Behind a robot's 2 mm steel end plate, this part carries a radio receiver and stiffens the plate below a stop button that a hand may strike with 250 N. With heights from the ground and widths from the centre line, the button is at 187 mm, its contact block reaching down to 172 mm and 19 mm either side; M5 screws come through the plate from outside at 92 mm either side, 120 and 148 mm high, and below sit a power button's nut (25.4 mm over corners) and a 19 mm charging socket, 104 mm high and 70 mm either side. The receiver is 26 x 44 x 14 mm with M3 screws 54 mm apart, nuts cannot be reached from behind, and 100 are needed a year.

A right-angled sheet does both jobs: one leg lies on the end plate, the other is a shelf that acts as a beam on edge. I use 3 mm 5052 aluminium. With the shelf 46 mm deep, the blow gives 250 x 184 / 4 / (3 x 46² / 6) = 11 MPa between the screws.

The shelf's top is 160 mm high, 12 mm below the contact block. It is 202 mm wide, so the receiver fits beside the block. The upright leg is arched up to 119 mm to clear the power button's nut and the socket, which leaves an ear 19 mm wide at each end.

All screws go into clinch nuts, since no spanner reaches behind. The upper holes in the upright leg end 1.8 mm from the bend and would stretch in the press, so that leg is drilled after bending.

CAD program (CadQuery, mm):

```python
"""Service shelf. Carries the receiver, and stiffens the end plate under the stop button. Origin: its top, at the end plate."""

import cadquery as cq

SIDES = (-1, 1)  # right, left
CLINCH_HOLE = {3: 4.2, 5: 6.4, 6: 8.7}
SHEET = 2
PLATE = 3
LIGHT_BEND_R = 4  # 3 mm aluminium
HULL_L = 640
HULL_X0 = -64
HULL_X1 = HULL_X0 + HULL_L
SHELF_SCREW_Y, SHELF_SCREW_Z = 92, (120, 148)
SHELF_X, SHELF_Z, SHELF_W, SHELF_EAR_W, SHELF_EAR_Z, SHELF_ARCH_Z = 528, 160, 202, 19, 111, 119
RECEIVER_AT = (548, -62)
RECEIVER_HOLES = 54
SHELF_SCREWS = [(side * SHELF_SCREW_Y, z) for side in SIDES for z in SHELF_SCREW_Z]
RECEIVER_SCREWS = [(RECEIVER_AT[0], RECEIVER_AT[1] + k * RECEIVER_HOLES / 2) for k in SIDES]

wall = HULL_X1 - SHEET
back, bottom = SHELF_X - wall, SHELF_EAR_Z - SHELF_Z
end_plate = cq.Workplane("YZ", origin=(0, 0, -SHELF_Z))

arch = (
    end_plate.center(0, SHELF_EAR_Z)
    .rect(SHELF_W - 2 * SHELF_EAR_W, 2 * (SHELF_ARCH_Z - SHELF_EAR_Z))
    .extrude(-PLATE)
    .edges("|X")
    .fillet(6)
)

shelf = (
    cq.Workplane("XZ")
    .polyline([(back, 0), (0, 0), (0, bottom), (-PLATE, bottom), (-PLATE, -PLATE), (back, -PLATE)])
    .close()
    .extrude(SHELF_W / 2, both=True)
    .edges(cq.selectors.NearestToPointSelector((-PLATE, 0, -PLATE)))
    .fillet(LIGHT_BEND_R)
    .edges(cq.selectors.NearestToPointSelector((0, 0, 0)))
    .fillet(LIGHT_BEND_R + PLATE)
    .edges("|Z and <X")
    .fillet(4)
    .cut(arch)
    .copyWorkplane(end_plate)
    .pushPoints(SHELF_SCREWS)
    .hole(CLINCH_HOLE[5], PLATE)
    .copyWorkplane(cq.Workplane("XY"))
    .pushPoints([(x - wall, y) for x, y in RECEIVER_SCREWS])
    .hole(CLINCH_HOLE[3])
)

result = shelf
```
